A sitter's weight, up to 2,940 N at rest, must pass from this outdoor seat into a steel frame below. Measured from the main pivot, the frame's 22 mm rails lie 178 mm either side of the middle and slope 5.5 degrees down to the rear. A 22 mm front bar is 215 mm ahead, and braces 15 mm wide and 20 mm high are 85 mm ahead, 23 mm behind and 127 mm behind. On each side a 6.3 mm rivet 122 mm ahead fixes the seat. A 14 mm spacer at the pivot and an 8 mm screw 105 mm behind must pass freely. Steel tabs swing 193.4 mm from the middle. Sun can warm the seat by 40 degrees; rain must run off, and frost mustn't crack it. 100,000 are made a year.

A large dished shape with ribs and a skirt, at this volume, suits injection moulding. The material is light-stabilised polypropylene, an impact copolymer for frost, with a 2.5 mm wall.

The shell isn't asked to span the frame. Seven lengthwise ribs, 43 mm apart, straddle the front bar and braces in notches and rest on them, and low ribs bear on top of every tube. The low ribs are 1.1 mm thick at their tips and barely thicker at the face, which limits sink marks there. The long ribs widen from about 1.3 mm at their tips to 1.7 mm at the face. That is 1.7 / 2.5 = 68% of the wall, above the usual 50 to 60%, so faint sink lines may show along them; a fine texture in the mould would hide these.

Only the two forward rivets place the seat. From there to the rear screw is 227 mm, which grows about 227 × 0.00015 × 40 = 1.4 mm in the sun. The holes for spacer and screw are 3.5 mm oversize, so they leave 1.75 mm all round. Raised lands round the holes bring the skirt to 193 mm from the middle and guide the tabs.

The dish's middle falls steadily from near the front to the rear edge, so rain runs off.

The model, in CadQuery:

```python
"""Seat."""

from math import cos, radians, sin, sqrt, tan
import cadquery as cq

TUBE = 22
AD = 105
SEAT_TILT = 5.5
SHELL_RIVET_AT = -122
RAIL_FRONT = -215
BRACES_AT = (-85, 23, 127)
BRACE_W = 15
BRACE_H = 20
BRACE_CORNER = 2
WALL = 2.5
DRAFT = 1.5
RIB_TIP, RIB_DRAFT = 1.1, 0.5
SEAT_Y, SEAT_FRONT, SEAT_BOW, SEAT_REAR = 192.5, -255, 15, 160
SEAT_CORNER, EAR_CORNER, SEAT_EDGE = 68, 12, 7
EAR_W, EAR_STEP, EAR_BLEND = 26, 5, 24
SEAT_ROWS = [  # x, height of the side edges, depth of the dish between them, height of the skirt's lower edge; rain runs off the rear
    (-266, 22, 2, 5), (-212, 41.5, 3.5, 10.5), (-158, 41, 6, 9), (-104, 32.5, 6.5, 1), (-50, 24.5, 5.5, -8),
    (4, 18.5, 4.5, -15), (58, 15, 4, -18.5), (112, 13.5, 4.5, -19.5), (166, 13.5, 6, -19)]
LAND_RIM, LAND_H = 2.2, 0.5  # flat seats round the holes; the rear ones guide the tabs
RIB_COUNT, RIB_PITCH = 7, 43  # as deep as the skirt
RAIL_PLAY, NOTCH_PLAY, SKIRT_PLAY = 1, 2, 3.5  # the two shell rivets place the shell; elsewhere it can stray and grow in the sun
NOTCH_FLARE = SEAT_TILT + DRAFT  # the notches lean with the rails and still leave the mould
RIVET_HOLE = 6.7
SHOULDER = 8
SPACER_D = 14  # passes through the skirt and bears on the rail
SIDES = (-1, 1)
FAR = 600  # a length that runs through the whole chair


def toward(angle):
    """The direction in the side plane that rises by this angle from +x."""
    return cq.Vector(cos(radians(angle)), 0, sin(radians(angle)))


def outward(at, side, y):
    """A workplane on a pivot's axis, y from the middle, with its z pointing out of that side."""
    return cq.Workplane(cq.Plane(origin=(at.x, side * y, at.z), xDir=(1, 0, 0), normal=(0, side, 0)))


LAND_Y = SEAT_Y + LAND_H
RAIL_Y = SEAT_Y - WALL - RAIL_PLAY - TUBE / 2
SKIRT_HOLES = [(SHELL_RIVET_AT, RIVET_HOLE), (0, SPACER_D + SKIRT_PLAY), (AD, SHOULDER + SKIRT_PLAY)]
RAILS = cq.Location((0, 0, 0), (0, 1, 0), SEAT_TILT)
UP = cq.Vector(0, 0, 1)
OFF_RAILS = toward(90 - SEAT_TILT)  # square to the plane of the rails


def drafted(outline, at, rise, draft, direction=UP):
    """A solid that rises from a flat outline, placed at a location, and narrows by the draft."""
    end = outline.offset2D(-rise * tan(radians(draft)), "intersection")[0]
    return cq.Solid.makeLoft([outline.moved(at), end.moved(cq.Location(direction * rise) * at)])


def arched(rows, half):
    """All that lies under a face of arcs across the chair; rows: x, z in the middle, z at half to either side."""
    y, floor = half + 30, -150
    sections = []
    for x, middle, side in rows:
        radius = (half**2 + (side - middle) ** 2) / (2 * (side - middle))
        z = middle + radius - sqrt(radius**2 - y**2)
        section = (
            cq.Workplane("YZ", origin=(x, 0, 0))
            .moveTo(-y, z)
            .threePointArc((0, middle), (y, z))
            .lineTo(y, floor)
            .lineTo(-y, floor)
            .close()
        )
        sections.append(section.val())
    return cq.Workplane(obj=cq.Solid.makeLoft(sections))


def on_skirt(x, side, y=LAND_Y):
    return outward(toward(-SEAT_TILT) * x, side, y)


def seat_body(inset):
    """The seat as a solid, inset from its outer faces, running on below the skirt."""
    below, corner_x = 30, SEAT_FRONT + SEAT_BOW
    rear = [(SEAT_REAR, SEAT_Y), (SEAT_REAR, SEAT_Y - EAR_W), (SEAT_REAR - EAR_STEP, SEAT_Y - EAR_W - EAR_BLEND)]
    top = arched([(x, edge - dish - inset, edge - inset) for x, edge, dish, _ in SEAT_ROWS], SEAT_Y)

    outline = cq.Workplane("XY").moveTo(corner_x, SEAT_Y).threePointArc((SEAT_FRONT, 0), (corner_x, -SEAT_Y))
    for x, y in [(x, -y) for x, y in rear] + rear[::-1]:
        outline = outline.lineTo(x, y)
    plan = cq.Face.makeFromWires(outline.close().val())
    plan = plan.fillet2D(SEAT_CORNER, [v for v in plan.Vertices() if v.X < 0])
    plan = plan.fillet2D(EAR_CORNER, [v for v in plan.Vertices() if v.X > 0 and abs(v.Y) > SEAT_Y - 1])
    plan = plan.fillet2D(2 * EAR_BLEND, [v for v in plan.Vertices() if v.X > 0 and abs(v.Y) < SEAT_Y - EAR_W + 1])
    foot = plan.outerWire().offset2D(below * tan(radians(DRAFT)) - inset)[0]

    return (
        cq.Workplane(obj=drafted(foot, cq.Location((0, 0, -below)) * RAILS, 3 * below, DRAFT))
        .intersect(top)
        .faces()
        .filter(lambda f: f.normalAt().z > 0.9)
        .edges()
        .fillet(SEAT_EDGE - inset)
    )


def seat_outside():
    body = seat_body(0)
    for x, hole in SKIRT_HOLES:
        for side in SIDES:
            body = body.union(on_skirt(x, side).circle(hole / 2 + LAND_RIM).extrude(-WALL / 2))
    return body


def seat_parting():
    """All that lies below the skirt's edge."""
    line = [(x, z) for x, _, _, z in SEAT_ROWS]
    z0, z1 = line[0][1], line[-1][1]
    return (
        cq.Workplane("XZ")
        .spline(line)
        .lineTo(FAR, z1)
        .lineTo(FAR, -FAR)
        .lineTo(-FAR, -FAR)
        .lineTo(-FAR, z0)
        .close()
        .extrude(FAR, both=True)
    )


def seat_underside():
    """The room under the shell. Long ribs straddle the front bar and the braces; low ones bear on top of every tube."""
    below, rise = 20, 50
    long_rib = cq.Workplane("XY").rect(FAR, RIB_TIP).val()
    cross_rib = cq.Workplane("XY").rect(RIB_TIP, (RIB_COUNT - 1) * RIB_PITCH).val()

    rows = [(i - (RIB_COUNT - 1) / 2) * RIB_PITCH for i in range(RIB_COUNT)]
    ribs = cq.Workplane(obj=cq.Compound.makeCompound(
        [drafted(long_rib, RAILS * cq.Location((0, y, -below)), rise, -RIB_DRAFT, OFF_RAILS) for y in rows]))
    for x, w, h, corner in ((RAIL_FRONT, TUBE, TUBE, TUBE / 2), *((x, BRACE_W, BRACE_H, BRACE_CORNER) for x in BRACES_AT)):
        roof = w / 2 + NOTCH_PLAY - corner * (1 - tan(radians(45 - NOTCH_FLARE / 2)))
        mouth = roof + rise * tan(radians(NOTCH_FLARE))
        notch = (
            cq.Workplane("XZ")
            .polyline([(x - mouth, h / 2 - rise), (x + mouth, h / 2 - rise), (x + roof, h / 2), (x - roof, h / 2)])
            .close()
            .extrude(FAR, both=True)
            .edges("|Y and >Z")
            .fillet(corner)
            .rotate((0, 0, 0), (0, 1, 0), SEAT_TILT)
        )
        bearer = drafted(cross_rib, RAILS * cq.Location((x, 0, h / 2)), rise, -RIB_DRAFT)
        ribs = ribs.cut(notch).union(cq.Workplane(obj=bearer))
    for side in SIDES:
        bearer = drafted(long_rib, RAILS * cq.Location((0, side * RAIL_Y, TUBE / 2)), rise, -RIB_DRAFT, OFF_RAILS)
        ribs = ribs.union(cq.Workplane(obj=bearer))

    return seat_body(WALL).cut(ribs).union(seat_parting())


seat = seat_outside().cut(seat_underside())
for x, hole in SKIRT_HOLES:
    for side in SIDES:
        seat = seat.cut(on_skirt(x, side).circle(hole / 2).extrude(-2 * WALL))

result = seat
```
